Design the enclosure for the tail of a small servo motor that sticks out of a flat steel cover on a deburring robot.

- The tail stands 47.3 mm proud of the cover. It is a 40 mm square with its corners cut to a 54.8 mm circle, then a 38 mm round end.
- Two plugs enter the end face. They and their leads need 30 mm behind it.
- The leads turn back beside the motor and through the cover's 72 mm opening.
- The cover has four M3 threads on an 84 mm circle round that opening. The motor's axis lies 6.4 mm off its centre, toward a corner of the square.
- Abrasive dust must stay out; the hood comes off for service.
- 1,200 pieces a year.

A round cup with a brim encloses all this without a seam. At 1,200 a year I spin it from 5052 aluminium over a former, which costs far less than a set of deep-drawing tools.

The bore is 70 mm. The motor sits 6.4 mm off centre, so its nearest corner clears the wall by 35 − 27.4 − 6.4 = 1.2 mm, and the space gained on the other side takes the leads. The inside depth of 78 mm and 0.7 mm of squeezed seal under the brim leave 31.4 mm behind the tail for plugs and bends. The closed end has a 16 mm inside radius, which lets the metal flow and stays clear of the motor.

The wall is 1.21 mm. The 92 mm brim carries four 3.4 mm holes; its 2.5 mm bend ends just inside the screw heads, so they bear on flat metal. Black paint finishes it.

A ring of 1 mm closed-cell rubber under the brim keeps the dust out. A bare brim would lie metal on metal between screws 59 mm apart, and fine abrasive creeps through such a joint. The ring is 92 mm outside and 74 mm inside, with four 3.4 mm holes on the 84 mm circle. It is glued to the painted brim, so it comes off with the hood. M3 × 8 screws squeeze it to about 0.7 mm. So light a pull doesn't keep them from working loose, so they get a thread locker that a hand key can break.

CAD program (CadQuery, mm):

```python
"""Motor hood. A spun cup with a brim; the inside of its bottom lies on z = 0."""

import cadquery as cq

CLEAR = {3: 3.4}
HOOD_BORE = 70
HOOD_DEPTH = 78
HOOD_RIM = 92  # a 1 mm rubber ring, 92 x 74, is glued under it and isn't drawn
HOOD_T = 1.21
HOOD_BENDS = (16, 2.5)
HOOD_SCREWS = (84, 4, 45)  # pitch circle, count, start angle

r, t, (bottom, brim) = HOOD_BORE / 2, HOOD_T, HOOD_BENDS
pcd, count, start = HOOD_SCREWS

hood = (
    cq.Workplane("XZ")
    .moveTo(0, 0)
    .lineTo(r - bottom, 0)
    .tangentArcPoint((r, bottom), relative=False)
    .lineTo(r, HOOD_DEPTH - t - brim)
    .tangentArcPoint((r + t + brim, HOOD_DEPTH), relative=False)
    .lineTo(HOOD_RIM / 2, HOOD_DEPTH)
    .lineTo(HOOD_RIM / 2, HOOD_DEPTH - t)
    .lineTo(r + t + brim, HOOD_DEPTH - t)
    .tangentArcPoint((r + t, HOOD_DEPTH - t - brim), relative=False)
    .lineTo(r + t, bottom)
    .tangentArcPoint((r - bottom, -t), relative=False)
    .lineTo(0, -t)
    .close()
    .revolve(360, (0, 0), (0, 1))
)

# screw holes in the brim
hood = (
    hood.copyWorkplane(cq.Workplane("XY", origin=(0, 0, HOOD_DEPTH)))
    .polarArray(pcd / 2, start, 360, count)
    .hole(CLEAR[3], HOOD_T + 0.5)
)

result = hood
```
